We need the lid over a drone's electronics deck, 200 a year, used in light rain.

Datum: the rim it closes, z up, y back from the legs' midline. Half outline of the rim: (30,-139), (64,-103), (64,96), (52,121). A 1 mm foam gasket on it is squeezed to 0.7. Eight posts for 2.2 mm screws end at z -1: (±52,-96), (±52,-36), (±52,18), (±50,92).

These look or reach through:
- 10 mm lenses at (±41,53), tops at z 2, with a wide view fore and aft; the bar that carries them has its top at z -1
- a 25 x 11 ranger at (0,53), to z 7.5
- a 13 mm beacon at (0,15), to z 14, its top 6 mm seen from the side
- a 9 x 15 outlet at (-40,-17), to z 6

A blower draws air at (0,-16.5); it leaves around (0,-78) and at (±16,-112). Water-repellent mesh is glued under these air openings. An antenna bracket of about 0.2 kg stands at z 12 on M3 screws at (±42,-116) and (±42,-51).

So many openings, wells and posts, all facing up, suit one moulding that parts straight upward. PC-ABS is tough and holds its shape; the wall is 2 mm.

The roof slopes from the low rim to a flat at z 6, so water runs off, except into the screw wells, and the beacon stays visible. Eleven ribs, 2 mm wide and 1.4 mm high, stiffen the flat. The air slots are 2.4 mm wide and lie between the ribs: six for the intake and eight for the exhaust, which also has two openings of 27 x 9 mm.

Each lens sits at the bottom of a pocket that widens from 12 x 42 to about 16 x 58 mm, which keeps the roof out of its view. The eight screws sink into wells and bear on 1.5 mm floors at the posts, so they squeeze the gasket without bending the roof.

Four 8 mm posts rise to z 12 for the bracket. Their 4 mm holes take M3 heat-set inserts, because screws cut into plastic would wear when the bracket is taken off.

The lens pockets are 5 mm deep and have no drain, so left open they would fill, and water would cover the lenses and leak past them onto the electronics. A clear 1 mm acrylic pane of 14.8 x 54.6 mm with 2 mm corners therefore closes each mouth. The sloping walls hold it 0.15 mm below the flat; neutral-cure silicone bonds it and fills the groove round it.

Gaps of 0.2 to 0.4 mm round the ranger, beacon and outlet would leak too, so each gets a bead of the same silicone once the lid is on. Water also stands in the screw wells, which lie inside the gasket, and could seep past the heads, so each screw gets a dab of it under the head. Beads and dabs are renewed whenever the lid has been off; the panes stay in the lid.

The pockets' floors are 1.7 mm thick. At the wall's 2 mm they would touch the lens bar, and a small moulding error would press on the cameras; 1.7 mm leaves 0.3 mm of play. The model below is the moulding alone, without the panes and the silicone.

The model, in CadQuery:

```python
"""Top cover. Heights here are 412 mm more than in the brief: the rim it closes lies at LID_Z."""

from math import radians, tan
import cadquery as cq

SIDES = (1, -1)
FAR = 700


def both(points):
    """Each point and its mirror image in x."""
    return [(side * p[0], *p[1:]) for p in points for side in SIDES]


def mirrored(half):
    """A closed outline from its right half."""
    return [*half, *[(-x, y) for x, y in reversed(half) if x]]


WALL = 2
DRAFT = 1
INSERT_BOSS_D, INSERT_D, INSERT_L = 8, 4, 6  # M3 heat-set insert
SMALL_CLEAR = 2.6
LID_Z = 412
TOP_Z = 418
LID_GAP = 0.7
SEAM_W = 0.8
SEAM_DEPTH = 0.4
HALF_W = 64
TAIL_Y = 121
LID_PLAN = mirrored([(30, -139), (HALF_W, -103), (HALF_W, 96), (52, TAIL_Y)])
LID_SCREWS, LID_SEAT_Z = both([(52, -96), (52, -36), (52, 18), (50, 92)]), 412.5
BASELINE = 82
RANGER_WINDOW = (25, 11)
TOP_EYE_Y, TOP_EYE_Z, BEACON_Y, BEACON_D = 53, 411, 15, 13
BAR_PLAY = 0.3  # between the lens bar and the pockets' floors
PORT_AT, PORT_SIZE = (-40, -17), (9, 15)
PORT_FLAP = [(36, -36), (45, -36), (48, -29), (48, 10), (45, 17), (36, 17), (32, 10), (32, -29)]
KEY_PANEL = mirrored([(0, 80), (30, 80), (40, 87), (40, 99), (35, 105)])[1:]
RIB_PITCH, VENT_W, EXHAUST_Y, INTAKE_Y = 5.6, 2.4, -78, -16.5
BRACKET_SCREWS, BRACKET_FOOT_Z = both([(42, -116), (42, -51)]), 424


def level(z, x=0, y=0):
    return cq.Workplane("XY", origin=(x, y, z))


def outline(points, z, corner=0, inset=0):
    """A closed wire at a height, moved inward and then rounded."""
    wire = cq.Wire.makePolygon([cq.Vector(x, y, z) for x, y in points], close=True)
    if inset:
        wire = wire.offset2D(-inset, "intersection")[0]
    if corner:
        wire = wire.fillet2D(corner, wire.Vertices())
    return wire


def panel(x, y, z, width, height, corner):
    """A rounded rectangle about a point."""
    w, h = width / 2, height / 2
    return outline([(x - w, y - h), (x + w, y - h), (x + w, y + h), (x - w, y + h)], z, corner)


def profile(*wires):
    return cq.Workplane("XY").newObject(list(wires)).toPending()


def between(solid, low, high):
    """What lies between two heights."""
    return solid.intersect(level(low).box(2 * FAR, 2 * FAR, high - low, centered=(True, True, False)))


def lid_skin(inset=0):
    """The crowned top: a low rim, a slope, a flat."""
    rows = [(LID_Z - 3, inset), (LID_Z + 2.2 - inset, inset), (TOP_Z - inset, 15)]
    return profile(*[outline(LID_PLAN, z, 5 - inset, step) for z, step in rows]).loft(ruled=True)


def eye_pocket(side, grow=0):
    """A lens pocket; its sloping walls seat a clear pane of 14.8 x 54.6 x 1, bonded in after moulding."""
    rows = [(TOP_EYE_Z + WALL - grow, 12, 42), (TOP_Z + 0.5, 16, 60)]
    return profile(
        *[panel(side * BASELINE / 2, TOP_EYE_Y, z, w + 2 * grow, h + 2 * grow, 2 + grow) for z, w, h in rows]
    ).loft(ruled=True)


cover = between(lid_skin(), LID_Z + LID_GAP, TOP_Z + 1).cut(lid_skin(WALL))
for side in SIDES:
    cover = cover.union(between(eye_pocket(side, WALL), TOP_EYE_Z + BAR_PLAY, TOP_Z + 1))
cover = cover.union(level(LID_SEAT_Z - 1.5).pushPoints(LID_SCREWS).circle(7.6 / 2).extrude(8, taper=-DRAFT))
cover = cover.intersect(lid_skin())

cover = (
    cover
    .union(level(TOP_Z, 0, -14).rarray(RIB_PITCH, 1, 11, 1).slot2D(180, 2, 90).extrude(1.4))
    .union(level(TOP_Z, 0, TOP_EYE_Y).slot2D(RANGER_WINDOW[0] + 8, RANGER_WINDOW[1] + 8).extrude(1.4))
    .union(level(TOP_Z, 0, BEACON_Y).circle(11).extrude(1.4))
)

for side in SIDES:
    cover = (
        cover
        .cut(eye_pocket(side))
        .cut(level(TOP_Z - 0.5, side * 25, 93).circle(10.5).circle(9.5).extrude(1.5))
        .cut(profile(panel(side * 16, -112, TOP_Z, 27, 9, 2)).extrude(-3))
    )

# shallow grooves that only look like seams; nothing opens here
for points in (KEY_PANEL, PORT_FLAP, [(-x, y) for x, y in reversed(PORT_FLAP)]):
    seam = profile(outline(points, TOP_Z, 2), outline(points, TOP_Z, 2 - SEAM_W, SEAM_W))
    cover = cover.cut(seam.extrude(-SEAM_DEPTH))

for y, count, length in ((EXHAUST_Y, 8, 34), (INTAKE_Y, 6, 26)):  # the blower's intake lies between the ribs
    cover = cover.cut(level(TOP_Z, 0, y).rarray(RIB_PITCH, 1, count, 1).slot2D(length, VENT_W, 90).extrude(-WALL))

# The two lens windows of a stereo pair and the ranger's window between them.
windows = level(TOP_EYE_Z - 1, 0, TOP_EYE_Y)
cover = (
    cover
    .cut(windows.pushPoints(both([(BASELINE / 2, 0)])).circle(10 / 2 + 0.2).extrude(10, taper=-DRAFT))
    .cut(
        level(TOP_EYE_Z - 1, 0, TOP_EYE_Y)
        .slot2D(RANGER_WINDOW[0] + 2 * 0.2, RANGER_WINDOW[1] + 2 * 0.2)
        .extrude(10, taper=-DRAFT)
    )
    .cut(level(TOP_Z - WALL, 0, BEACON_Y).circle((BEACON_D + 0.4) / 2).extrude(4, taper=-DRAFT))
    .cut(profile(panel(*PORT_AT, TOP_Z, PORT_SIZE[0] + 0.6, PORT_SIZE[1] + 0.6, 2)).extrude(-WALL))
    .cut(level(LID_SEAT_Z).pushPoints(LID_SCREWS).circle(4.8 / 2).extrude(7, taper=-DRAFT))
    .cut(level(LID_SEAT_Z).pushPoints(LID_SCREWS).circle(SMALL_CLEAR / 2).extrude(-2))
)

bracket_bosses = (
    level(BRACKET_FOOT_Z - 10)
    .pushPoints(BRACKET_SCREWS)
    .circle(INSERT_BOSS_D / 2 + 10 * tan(radians(DRAFT)))
    .extrude(10, taper=DRAFT)
    .cut(lid_skin(WALL / 2))
)
cover = cover.union(bracket_bosses).cut(
    level(BRACKET_FOOT_Z).pushPoints(BRACKET_SCREWS).circle(INSERT_D / 2).extrude(-(INSERT_L + 0.8))
)

result = cover
```
